A sheet-metal folder bends the sheet with a row of separate segments along its leaf, and this is the one that fills 25 mm of the row, 500 a year. It stands on a ledge 14 mm deep, 115 mm below the bend line, with its back against a rail; an M10 x 20 cap screw, with a head 16 mm across and 10 mm high, holds it to a nut in the rail's T-slot, 23 mm above the ledge, and mustn't stand out in front, where flanges already turned down may hang. Its top edge lifts mild steel up to 2 mm thick with 23 N per millimetre of width, rubs on it at every fold, must line up with the segments beside it, and is only wiped dry in an unheated shop.

Load isn't what decides the material here: 23 × 25 = 575 N goes straight down through the segment into the ledge. Wear is, as sheet rubs on the same edge at every fold. I use X46Cr13, milled, hardened to about 55 HRC, tempered low so that it stays stainless, and then ground to 25 x 115 x 14 mm, so that the edge lines up with its neighbours and the row keeps its length. 42CrMo4 hardens too, but it isn't stainless, and the ground faces are bare: if they were only wiped dry in an unheated shop, they would rust.

The screw's hole lies 92 mm below the working edge, opposite the T-slot. It is 11 mm, which lets the segment settle on the ledge before the screw is tightened. The counterbore is 18 mm across and 10 mm deep, so the head ends flush with the front and 4 mm of steel stays under it.

In a piece this narrow the counterbore leaves only 3.5 mm on each side. Its floor therefore has a 0.5 mm radius in the corner, because a sharp one could start a crack in hardening. The mouth has a 0.5 mm chamfer.

CAD program (build123d, mm):

```python
"""Segment 25, of stainless X46Cr13, hardened and ground."""

from build123d import *

WORK_LENGTH = 1270
SCREW_HOLE = 11
SCREW_SINK = 18
SCREW_HEAD = 10
TOOLS = {25: (1, 0), 30: (1, 0), 35: (1, 0), 40: (1, 0), 45: (1, 0), 50: (2, 25), 75: (2, 35), 100: (2, 50), 150: (2, 80), 200: (3, 70), 250: (4, 66), 270: (4, 70)}
TOOL_X = {w: sum(v for v in TOOLS if v < w) + (w - WORK_LENGTH) / 2 for w in TOOLS}
TOOL_HOLES = {w: [(k - (n - 1) / 2) * pitch for k in range(n)] for w, (n, pitch) in TOOLS.items()}
TOOL_SCREW_AT = 92
TOOL_T = 14  # the segment's thickness, front to back
SINK_R = 0.5
SINK_EDGE = 0.5
SEGMENT_H = 115


def tool_screw_holes(tool, xs, y, deeper=0):
    """Counterbores in a face at z = 0; their floors are rounded, against cracks in hardening, and their mouths are chamfered."""
    with Locations(*[(x, y) for x in xs]):
        CounterBoreHole(SCREW_HOLE / 2, SCREW_SINK / 2, SCREW_HEAD + deeper)
    fillet(tool.edges().filter_by(GeomType.CIRCLE).group_by(SortBy.RADIUS)[-1].group_by(Axis.Z)[0], SINK_R)
    chamfer(tool.edges().filter_by(GeomType.CIRCLE).group_by(SortBy.RADIUS)[-1].group_by(Axis.Z)[-1], SINK_EDGE + deeper)


def make_segment(width):
    """Its front on z = 0 and its working edge on y = 0."""
    with BuildPart() as segment:
        Box(width, SEGMENT_H, TOOL_T, align=(Align.CENTER, Align.MAX, Align.MAX))
        tool_screw_holes(segment, TOOL_HOLES[width], -TOOL_SCREW_AT)
    return segment.part


result = [make_segment(w) for w, x in TOOL_X.items() if w == 25][0]
```
